In a skateboard's battery, two rows of four cells lie end to end, and the plus ends of one row must be connected to the minus ends of the other.

Cells are 21.2 across, at 21.6 pitch in each row. The facing ends may stand up to 3.5 apart; pack width is precious. At a plus end the cap is 10 across and stands 0.4 proud of the can, whose rim is minus. Self-adhesive fish paper, 0.3 thick, covers the rims of a row's plus ends, with a hole of 11 round each cap. Nothing may rise above the cells, as foam presses on them there. The current is 46 A lasting and 140 A for seconds, shared evenly by the four pairs. The pack rides over rough asphalt. Once the rows are end to end, no welding head reaches the gap, so think about the order of work. 24,000 a year.

The joint has to be welded while both rows' ends are open to the laser, and must then close up. A strip of soft copper, 0.3 thick, does this: it is welded on as a flat piece and then folded into a narrow U that lays the rows end to end.

Folded, it is 2.9 over its outside, so the cell ends stand that far apart. The bends have an inside radius of 0.6, twice the thickness, which copper takes without cracking. The fold's top lies 10.4 above the cells' axes, 0.2 under their tops.

The strip is 78.8 long and spans all four cells. Each pair's current goes straight over the fold, through a total section of 78.8 × 0.3 = 23.6 mm². At 140 A that is 6 A/mm², which hardly warms it. The legs reach 7 below the cells' axes, to cover the terminals, and their free corners are rounded to 2. At the plus ends the leg also crosses the cans' rims, which are minus, so the fish paper must be stuck on before the strip is welded: without it, only 0.4 of air would stand between the strip and a short circuit. The paper is 0.1 thinner than the caps' step, so the strip still lies flat on the caps.

The part in CadQuery (millimetres):

```python
"""Centre strip."""

import cadquery as cq

CELL_PITCH = 21.6
CELL_X = 1.45
STRIP_T = 0.3
STRIP_W = 14
STRIP_L, STRIP_BEND, STRIP_RISE = 3 * CELL_PITCH + STRIP_W, 0.6, 10.4

strip = (
    cq.Workplane("XY", origin=(0, 0, -STRIP_W / 2))
    .box(2 * CELL_X, STRIP_L, STRIP_RISE + STRIP_W / 2, centered=(True, True, False))
    .edges("|Y and >Z")
    .fillet(STRIP_BEND + STRIP_T)
)
inside = (
    cq.Workplane("XY", origin=(0, 0, -STRIP_W / 2))
    .box(
        2 * (CELL_X - STRIP_T),
        STRIP_L,
        STRIP_RISE - STRIP_T + STRIP_W / 2,
        centered=(True, True, False),
    )
    .edges("|Y and >Z")
    .fillet(STRIP_BEND)
)
strip = strip.cut(inside).edges("|X and <Z").fillet(2)

result = strip
```
